Each arm of a spray drone folds 90° down at a joint, and this fixed inner half is needed 900 times a year. From the joint face on the arm's axis, a 30 x 1.5 mm tube ends 5 mm inboard; a lead bush, 25.95 mm across and 4.6 long, sits between; a 4.96 mm pin crosses 24 below, through a 10 mm tongue with a 1 mm washer each side; an 8 mm wide latch turns on a 4 mm dowel 6 inboard and 23 above; and its 5 mm spring stands 16 inboard, foot 16.5 above. The rotor's 80 N, 370 mm outboard, presses the outer half's face, 24 wide and reaching 29 above, against this one; the folded arm stops on a 45° plane through the pin, the latch pulls 234 N in hard landings, and wash water reaches everything.

Thrust gives 80 × 370 = 29.6 N m. Carried between the face's top edge and the pin, 53 mm apart, that is about 560 N. I mill the fork from 6061 bar in four set-ups and anodise it.

Two cheeks, 5.9 mm thick and 12.2 mm apart, straddle tongue and washers with 0.2 mm of play. Each bears 280 N on a 5 mm bore, under 10 MPa. Below the pin a heel is cut at 45° to meet its partner when the arm is folded.

The tube enters a 30.1 mm bore, 35 mm deep, and stops on a shoulder round the 26 mm bush bore. A 1.2 mm slit and an M3 pinch screw grip it; two cross holes take rivets, which stop it turning and leave the middle of the bore free for leads. On top, an 8.4 mm slot guides the latch, and a shallow 6 mm seat keeps the spring in place.

The model, in CadQuery:

```python
"""Hinge fork."""

import math
import cadquery as cq

CLEAR = {3: 3.4, 4: 4.5, 5: 5.5, 6: 6.6}
LEAD_IN = 0.5
SLIT = 1.2
BLEND = 5.2  # inside corners of milled outlines
WASHER_T = 1
GRIP = 0.02  # a seat is this much under its dowel
RIVET_HOLE = 3.3
TUBE_D = 30
SLEEVE_D, SLEEVE_FLATS, SLEEVE_L = 35, 34, 29
SOCKET_D, SOCKET_DEPTH, CABLE_BORE = TUBE_D + 0.1, 35, 26
LUG_W, LUG_L, LUG_DROP = 14, 11, 26.5
PINCH_AT, PINCH_DROP = 5, 22  # from the sleeve's mouth, under its axis
RIVET_AT = 16
SLIT_RUN, SLIT_SAW_D, SLIT_OVER = 8, 40, 3  # how far the saw runs in, and past the bore
COLLAR_L, COLLAR_W, COLLAR_TOP = 11, 24, 29
HINGE_HALF = COLLAR_L + SLEEVE_L
PIN_D, PIN_DROP, KNUCKLE_R, KNUCKLE_PLAY = 5, 24, 6, 0.2
HEEL = 10  # under the pin; the two mitred heels meet when the arm is folded
TONGUE_W = 10
FORK_GAP = TONGUE_W + 2 * WASHER_T + KNUCKLE_PLAY
LATCH_SLOT = 8.4
LATCH_FLOOR = 18
LATCH_PIN_D, LATCH_PIN_AT, LATCH_PIN_Z = 4, 6, 23
SPRING_AT = 16
SPRING_SEAT_D, SPRING_FOOT, SPRING_HEAD = 6, 16.5, 27
SPRING_L = SPRING_HEAD - SPRING_FOOT
ON_FLOOR = (True, True, False)


def cross_hole(x, z, d, length):
    """A rod along y, centred on y = 0."""
    return cq.Workplane("XZ", origin=(x, 0, z)).circle(d / 2).extrude(length / 2, both=True)


def ring_with_lugs(length, width, low, high, ring=SLEEVE_D, flats=SLEEVE_FLATS, blend=BLEND):
    """A ring with two flats, and a bar across it from low to high that is blended into it."""
    bar = cq.Workplane("YZ").center(0, (low + high) / 2).rect(width, high - low).extrude(length)

    def in_corner(edge):
        c = edge.Center()
        return abs(math.hypot(c.y, c.z) - ring / 2) < 0.01 and abs(abs(c.y) - width / 2) < 0.01

    return (
        cq.Workplane("YZ")
        .circle(ring / 2)
        .extrude(length)
        .union(bar)
        .edges("|X")
        .filter(in_corner)
        .fillet(blend)
        .intersect(cq.Workplane().box(4 * length, flats, 4 * ring))
    )


def add_tube_sleeve(body, mouth):
    """The slit sleeve that grips an arm tube; it opens toward -x at x = mouth."""
    sleeve = ring_with_lugs(SLEEVE_L, LUG_W, -LUG_DROP, 0).translate((mouth, 0, 0))
    relief = (
        cq.Workplane(origin=(mouth + (LUG_L + SLEEVE_L) / 2, 0, -SLEEVE_D / 2 - LUG_DROP))
        .box(SLEEVE_L - LUG_L, SLEEVE_FLATS, LUG_DROP, centered=ON_FLOOR)
        .edges("|Y and >Z")
        .fillet(BLEND)
    )
    bore = (
        cq.Workplane("XZ", origin=(mouth, 0, 0))
        .polyline([
            (0, 0),
            (0, SOCKET_D / 2 + LEAD_IN),
            (LEAD_IN, SOCKET_D / 2),
            (SOCKET_DEPTH, SOCKET_D / 2),
            (SOCKET_DEPTH, CABLE_BORE / 2),
            (HINGE_HALF, CABLE_BORE / 2),
            (HINGE_HALF, 0),
        ])
        .close()
        .revolve(360, (0, 0, 0), (1, 0, 0))
    )
    pinch = cq.Workplane("XZ", origin=(mouth + PINCH_AT, 0, -PINCH_DROP))
    saw_x, saw_z = slit_saw_end(mouth)
    slit = (
        cq.Workplane("XZ", origin=(saw_x, 0, saw_z))
        .circle(SLIT_SAW_D / 2)
        .extrude(SLIT / 2, both=True)
        .moveTo(-SLIT_SAW_D / 2, 0)
        .rect(SLIT_SAW_D, SLIT_SAW_D)
        .extrude(SLIT / 2, both=True)
    )
    return (
        body.union(sleeve)
        .cut(relief)
        .cut(bore)
        .cut(cross_hole(mouth + RIVET_AT, 0, RIVET_HOLE, SLEEVE_D))
        .cut(pinch.circle(CLEAR[3] / 2).extrude(-LUG_W / 2))
        .cut(pinch.circle(3 / 2).extrude(LUG_W / 2))
        .cut(slit)
    )


def slit_saw_end(mouth):
    """Where the centre of the slitting saw stops, as x and z."""
    return (mouth + SLIT_RUN, SLIT_OVER - (TUBE_D + SLIT_SAW_D) / 2)


def hinge_half(knuckles):
    """Half an arm hinge: the joint face is x = 0, the tube comes from -x; knuckles are (from, to) across it."""
    collar = ring_with_lugs(COLLAR_L, COLLAR_W, -PIN_DROP - HEEL, COLLAR_TOP)
    half = add_tube_sleeve(collar.translate((-COLLAR_L, 0, 0)), -HINGE_HALF)
    half = half.cut(
        cq.Workplane(origin=(0, 0, -SLEEVE_D / 2 - PIN_DROP))
        .box(2 * (KNUCKLE_R + KNUCKLE_PLAY), SLEEVE_D, PIN_DROP, centered=ON_FLOOR)
    )
    heel_h = PIN_DROP + HEEL - SLEEVE_D / 2
    for y0, y1 in knuckles:
        half = half.union(
            cq.Workplane("XZ", origin=(0, y1, 0))
            .moveTo(0, -PIN_DROP)
            .circle(KNUCKLE_R)
            .extrude(y1 - y0)
            .moveTo(-COLLAR_L / 2, -PIN_DROP - HEEL + heel_h / 2)
            .rect(COLLAR_L, heel_h)
            .extrude(y1 - y0)
        )
    mitre = (
        cq.Workplane("XZ", origin=(0, 0, -PIN_DROP))
        .polyline([(KNUCKLE_R, -KNUCKLE_R), (-KNUCKLE_R, -KNUCKLE_R), (-COLLAR_L, -COLLAR_L), (KNUCKLE_R, -COLLAR_L)])
        .close()
        .extrude(COLLAR_W, both=True)
    )
    latch_slot = cq.Workplane(origin=(0, 0, LATCH_FLOOR)).box(2 * COLLAR_L, LATCH_SLOT, COLLAR_TOP, centered=ON_FLOOR)
    return (
        half.cut(mitre)
        .cut(cross_hole(0, -PIN_DROP, PIN_D, COLLAR_W))
        .cut(latch_slot)
        .cut(cross_hole(-LATCH_PIN_AT, LATCH_PIN_Z, LATCH_PIN_D - GRIP, COLLAR_W))
    )


fork = hinge_half([(-COLLAR_W / 2, -FORK_GAP / 2), (FORK_GAP / 2, COLLAR_W / 2)])
spring_seat = cq.Workplane(origin=(-SPRING_AT, 0, SPRING_FOOT)).circle(SPRING_SEAT_D / 2).extrude(SPRING_L)

result = fork.cut(spring_seat)
```
